This cap closes a brass fuel valve's barrel, guides the lever's shaft and holds down the spring inside. Datum is the barrel's top face, 24.2 mm across. Below it are a 20.8 mm counterbore, 2.3 mm deep with a 21.6 mm mouth, for an 18 x 1.5 mm O-ring, and then a 13/16-20 UNEF thread down to 8.1 mm. The shaft is 7.92 mm, sealed by a 7.65 x 1.78 mm O-ring that rests on a washer 15.2 mm across, whose upper face belongs 2 mm below datum. Under the washer sits a spring of 14.2 mm outside diameter, pushing up with 39 N. Pressure of 3.4 bar adds 99 N, and the lever bends the shaft with 4.4 N·m. A panel may stand 7.5 mm above datum. Output is 20,000 a year, for boats.

Everything here is round about one axis, so it is turned from C360 brass bar, with thread, guide and seal pocket cut in one chucking to keep the shaft central in its O-ring.

The guide is 8 mm in diameter and 4.7 mm long, as much as fits in a cap 5.1 mm high, which stays clear of the panel. Below it a 10.8 mm pocket leaves 1.44 mm for the 1.78 mm cord, a squeeze of 19%. The 16 mm hollow takes washer and spring, and its roof lies 2 mm below datum.

Outside, an 18.4 mm neck above the thread holds the other O-ring with 20% squeeze and also gives the threading tool room to run out. A 22.8 mm rim seats on the barrel, so the cap's depth, and with it the spring's length, does not depend on tightening. Two flats, 19 mm apart, take a 19 mm or 3/4 inch spanner.

CAD program (FreeCAD, mm):

```python
"""Bonnet."""

import FreeCAD as App
import Part
from FreeCAD import Vector

THREAD_D = 20.64
GLAND_DEPTH = 2.3
LEAD_IN = 0.7  # of the chamfers that an O-ring passes
BREAK, CHAMFER = 0.2, 0.5
CAP_D = 22.4
CAP_H = 5.1
CAP_R = 0.6
CAP_AF = 19  # for a 19 mm or 3/4 inch spanner
RIM_D, RIM_H, GUIDE_D = 22.8, 1.5, 8
UNDERCUT_D, SPIGOT_LENGTH = 18.4, 8
HOLLOW_D, HOLLOW_TOP, POCKET_D, POCKET_TOP = 16, -2, 10.8, 0.2  # for spring and stem O-ring


def half_section(*corners):
    """One side of a round shape, from its corners as (diameter, place along the axis)."""
    points = [Vector(d / 2, 0, z) for d, z in corners]
    return Part.Face(Part.makePolygon(points + points[:1]))


bonnet = half_section(
    (HOLLOW_D + 2 * BREAK, -SPIGOT_LENGTH), (THREAD_D - 4 * CHAMFER, -SPIGOT_LENGTH),
    (THREAD_D, 2 * CHAMFER - SPIGOT_LENGTH), (THREAD_D, -GLAND_DEPTH), (UNDERCUT_D, -GLAND_DEPTH),
    (UNDERCUT_D, 0), (RIM_D, 0), (RIM_D, RIM_H), (CAP_D, RIM_H),
    (CAP_D, CAP_H), (GUIDE_D + 2 * BREAK, CAP_H), (GUIDE_D, CAP_H - BREAK), (GUIDE_D, POCKET_TOP),
    (POCKET_D, POCKET_TOP), (POCKET_D, HOLLOW_TOP + LEAD_IN), (POCKET_D + 2 * BREAK, HOLLOW_TOP),
    (HOLLOW_D, HOLLOW_TOP), (HOLLOW_D, BREAK - SPIGOT_LENGTH),
).revolve(Vector(0, 0, 0), Vector(0, 0, 1), 360)

cap_edges = [
    e for e in bonnet.Edges
    if isinstance(e.Curve, Part.Circle)
    and abs(e.Curve.Radius - CAP_D / 2) < 1e-4
    and abs(e.Curve.Center.z - CAP_H) < 1e-4
]
bonnet = bonnet.makeFillet(CAP_R, cap_edges)

flats = [
    Part.makeBox(RIM_D, RIM_D, CAP_H, Vector(x, -RIM_D / 2, RIM_H))
    for x in (CAP_AF / 2, -CAP_AF / 2 - RIM_D)
]

result = bonnet.cut(flats).removeSplitter()
Part.show(result)
```
